The electronics of a surface-swimming robot sit in a thin formed tub with a hinged lid. The tub's thin wall has nothing to hold a seal, a hinge or a catch, so this part makes the joint between tub and lid.

Datum: middle of the tub's mouth, at the rim; y toward the bow.
- Tub: 34 x 84 mm outside at the rim, corners R5, wall 0.5 mm, narrowing downward by 2° a side. The rim is faced flat. The 33 x 83 mm opening must stay free.
- Lid: its skirt measures 39 x 89 mm inside at 1.25 mm below the rim. Its own flange rests 3.3 mm below the rim, 42 mm wide, from y = -46 to 48.5, with R4 corners at the stern and the starboard bow corner clipped by 5 mm. Its top clears the rim by 1.1 mm.
- Seal: soft sponge cord, 2 mm, to be squeezed by 25 to 35% and kept from rolling.
- A film hinge 28 mm wide is glued on at the bow, and a catch 13 mm wide under the stern edge.
- Leaks must be visible through it.
- Fresh water, splashed. Two a year.

Everything on the tub's side that sets the seal's squeeze should be cut together, so the flange is milled from clear polycarbonate plate in one set-up. At two a year that costs less than any mould. The cap overhangs both groove and bore, so a T-slot cutter cuts them from above, and a dovetail cutter the bore's chamfer. Milling leaves polycarbonate frosted, so the flange is then vapour-polished, to let a leak show.

It drops over the tub until a 0.7 mm cap lies on the rim. The bore is 34.4 x 84.4 mm, leaving 0.2 mm all round for clear adhesive, and a 0.4 mm chamfer leads it on.

A coaming of 38.2 x 88.2 mm stands 4 mm above the lid's seat. Its groove is 2.5 mm high and 1 mm deep, so the floor measures 36.2 x 86.2 mm. To the skirt that leaves 1.4 mm: the 2 mm cord is squeezed by 0.6 mm, or 30%, and the flanks keep it from rolling. A 0.9 mm wall remains behind the groove.

The plate around it is 1.2 mm thick and gives the lid its seat, with flat faces for hinge and catch. Its stern corners are rounded to R8, which bares the underside of a squarer lid to the thumb.

CAD program (FreeCAD, mm):

```python
"""Box flange. Its underside is at z = 0. It drops over the tub until its cap lies on the rim, and clear adhesive fills the gap between them.
The lid's seat, the seal's groove and the seats of hinge and catch are all its own faces, so no size of the tub comes between them."""

import math

import FreeCAD as App
import Part
from FreeCAD import Vector

BOX_W = 42
BOX_STERN = 46
BOX_BOW = 48.5
FLANGE_T, FLANGE_STERN_R = 1.2, 8
PILOT_H, GROOVE_W, CAP_T = 0.8, 2.5, 0.7  # the flange's coaming, from the lid's seat up; its cap lies on the tub's rim
GROOVE_DEPTH, GROOVE_WALL, GLUE_GAP, COAMING_LEAD = 1, 0.9, 0.2, 0.4
BOW_R = 1
BOW_CLIP = 5
WALL = 0.5
MOUTH_W, MOUTH_L, MOUTH_R = 33, 83, 4.5


def flange_outline(stern_r):
    x = BOX_W / 2
    inset = 1 - math.sqrt(0.5)  # from a corner's sides to the middle of its arc, per radius
    stern_mid, bow_mid = stern_r * inset, BOW_R * inset

    port_stern = Vector(-x, -BOX_STERN + stern_r, 0)
    stern_port = Vector(-x + stern_r, -BOX_STERN, 0)
    stern_starboard = Vector(x - stern_r, -BOX_STERN, 0)
    starboard_stern = Vector(x, -BOX_STERN + stern_r, 0)
    starboard_bow = Vector(x, BOX_BOW - BOW_CLIP, 0)
    bow_starboard = Vector(x - BOW_CLIP, BOX_BOW, 0)
    bow_port = Vector(-x + BOW_R, BOX_BOW, 0)
    port_bow = Vector(-x, BOX_BOW - BOW_R, 0)

    outline = [
        Part.Arc(port_stern, Vector(-x + stern_mid, -BOX_STERN + stern_mid, 0), stern_port),
        Part.LineSegment(stern_port, stern_starboard),
        Part.Arc(stern_starboard, Vector(x - stern_mid, -BOX_STERN + stern_mid, 0), starboard_stern),
        Part.LineSegment(starboard_stern, starboard_bow),
        Part.LineSegment(starboard_bow, bow_starboard),
        Part.LineSegment(bow_starboard, bow_port),
        Part.Arc(bow_port, Vector(-x + bow_mid, BOX_BOW - bow_mid, 0), port_bow),
        Part.LineSegment(port_bow, port_stern),
    ]
    return Part.Face(Part.Wire([curve.toShape() for curve in outline]))


def mouth(grow):
    """Width, length and corner radius of the tub's mouth, grown all round."""
    return MOUTH_W + 2 * grow, MOUTH_L + 2 * grow, MOUTH_R + grow


def rounded_box(width, length, radius, z, height):
    """Box centred on the z axis, with its upright edges rounded."""
    box = Part.makeBox(width, length, height, Vector(-width / 2, -length / 2, z))
    return box.makeFillet(radius, [e for e in box.Edges if e.BoundBox.ZLength > height / 2])


BORE_GROW = WALL + GLUE_GAP
GROOVE_GROW = BORE_GROW + GROOVE_WALL
COAMING_GROW = GROOVE_GROW + GROOVE_DEPTH

flange = flange_outline(FLANGE_STERN_R).extrude(Vector(0, 0, FLANGE_T))
level = FLANGE_T
for grow, height in ((COAMING_GROW, PILOT_H), (GROOVE_GROW, GROOVE_W), (COAMING_GROW, CAP_T)):
    flange = flange.fuse(rounded_box(*mouth(grow), level, height))
    level += height
for grow, height in ((0, level), (BORE_GROW, level - CAP_T)):
    flange = flange.cut(rounded_box(*mouth(grow), 0, height))
flange = flange.removeSplitter()

top = max(flange.Faces, key=lambda f: f.CenterOfMass.z)
flange = flange.makeChamfer(COAMING_LEAD, top.OuterWire.Edges)
underside = min(flange.Faces, key=lambda f: f.CenterOfMass.z)
bore = [w for w in underside.Wires if not w.isSame(underside.OuterWire)][0]
flange = flange.makeChamfer(COAMING_LEAD, bore.Edges)

result = flange
Part.show(result)
```
